- Job: close and insulate the rear of a 24 kV connector. It is screwed in at 35 N m.
- Datum: its inner tip face, z = 0, outward along its axis.
- Rubber socket: free diameter 44.5 mm at z = 0, 50.8 mm at z = 57, straight taper. It needs 1 to 2 mm of squeeze across. The rubber's flat end is at z = 57.
- Round that end: an earthed bore of 71 mm that stops at z = 60.5. A live screen lines the socket up to z = 8.5.
- Live brass insert, held in it: 34 mm across from z = 0 to 19, narrowing to z = 24, then 25 mm at most, to z = 41.
- Brass drive head, held in it: 23 mm round root from z = 51, hexagon from z = 69.
- Rear cap: its inside slopes from z = 60.5 at 71 mm across to z = 64.5 at 29 mm.
- 13.9 kV between the inserts; 125 kV impulse. 30,000 a year.

The plug must hold its shape while rubber presses on it, pass torque between two metal pieces, and have no voids. Silica-filled epoxy, cast round both inserts by pressure gelation, meets all three. The tool parts at the flange, so the sealing cone has no seam.

The cone is 46 mm at the tip and widens 1 mm in 9, as the socket does. That gives 1.5 mm of squeeze all along, and the taper also serves as draft. At its foot, z = 56.3, it is 52.3 mm across.

A 71.6 mm flange starts there. It presses the rubber's end by 0.7 mm and fits tightly in the earthed bore. The path from the live screen to earth is then 48 mm along the cone and 10 mm across the flange.

The back slopes up to a 30 mm boss at z = 63, which supports the drive head's root. The gap to the cap is about 0.5 mm at the flange's edge and over 1 mm at the boss. Between the inserts lie 10 mm of epoxy, or 1.4 kV/mm on average. The tip and the flange's root have 2 mm radii.

The part in build123d (millimetres):

```python
"""Insulating plug. Its cone has the tip and the taper of interface C; its flange squeezes the end of the insulation.
Here z starts at the cable's axis: the tip face, which is the brief's z = 0, lies at z = 5.5."""

from build123d import *

CONE_TIP_D, CONE_FOOT_D, CONE_L = 46, 56, 90
CONTACT_PROUD = 1.5
TAPER = (CONE_FOOT_D - CONE_TIP_D) / 2 / CONE_L
PALM_T = 14
CONTACT_X = -10
SEAT_X = CONTACT_X + PALM_T  # the rear face of the cable lug's palm, 1.5 mm short of the plug's tip
PLUG_TIP_X = SEAT_X + CONTACT_PROUD
BAR_D = 76
REAR_X, REAR_SEAT_X = 66, 62.5
WALL = 2.5
BAR_BORE = BAR_D - 2 * WALL
FLANGE_D, FLANGE_X, BOSS_D, BOSS_X = BAR_BORE + 0.6, REAR_SEAT_X - 0.7, 30, 68.5
INSERT_D, INSERT_L, INSERT_CUP_L, INSERT_TAIL_D = 34, 41, 19, 25
HEAD_X, HEAD_ROOT_D, HEAD_DOME_R = PLUG_TIP_X + INSERT_L + 10, 23, 6
HEX_X, HEAD_AF, HEAD_HEX_L, HEAD_TURNED_D, HEAD_CHAMFER = 74.5, 24, 7.5, 28, 2.5


def profile(*corners):
    """A closed outline through corners (u, v), or (u, v, radius) where it is rounded."""
    with BuildSketch() as outline:
        Polygon(*[c[:2] for c in corners], align=None)
        for u, v, radius in (c for c in corners if len(c) == 3):
            fillet(outline.vertices().sort_by_distance((u, v, 0))[0], radius)
    return outline.sketch


def revolved(axis, *corners):
    """The profile, drawn in the XZ plane, turned about an axis."""
    with BuildPart() as body:
        with BuildSketch(Plane.XZ):
            add(profile(*corners))
        revolve(axis=axis)
    return body.part


def insert_outline():
    """From the round end of the threaded insert to its rim: a bulb and a waist that anchor it, and the knurled cup."""
    cup, tail = INSERT_D / 2, INSERT_TAIL_D / 2
    step, end = PLUG_TIP_X + INSERT_CUP_L, PLUG_TIP_X + INSERT_L
    return [(0, end), (tail, end, 7), (tail, end - 9, 5), (tail - 1, step + 5, 3), (cup, step, 4), (cup, PLUG_TIP_X)]


def insert_skin():
    return revolved(Axis.Z, *insert_outline(), (0, PLUG_TIP_X))


def make_drive_head():
    """Hexagon for a 24 mm socket. Its round root is the test electrode: domed toward the live insert, and knurled behind the dome."""
    root, corner, top = HEAD_ROOT_D / 2, HEAD_TURNED_D / 2, HEX_X + HEAD_HEX_L
    with BuildPart() as head:
        with BuildSketch(Plane.XY.offset(HEAD_X)):
            RegularPolygon(HEAD_AF / 2, 6, major_radius=False)
        extrude(amount=top - HEAD_X)
        add(revolved(Axis.Z, (0, HEAD_X), (root, HEAD_X, HEAD_DOME_R), (root, HEX_X), (corner, HEX_X),
                     (corner, top - HEAD_CHAMFER), (corner - HEAD_CHAMFER, top), (0, top)), mode=Mode.INTERSECT)
    return head.part


foot = CONE_TIP_D / 2 + TAPER * (FLANGE_X - PLUG_TIP_X)
with BuildPart() as plug:
    add(revolved(Axis.Z, (0, PLUG_TIP_X), (CONE_TIP_D / 2, PLUG_TIP_X, 2), (foot, FLANGE_X, 2), (FLANGE_D / 2, FLANGE_X, 0.8),
                 (FLANGE_D / 2 - 0.2, REAR_X - 0.5, 1), (BOSS_D / 2, BOSS_X, 5), (0, BOSS_X)))
    add([insert_skin(), make_drive_head()], mode=Mode.SUBTRACT)

result = plug.part
```
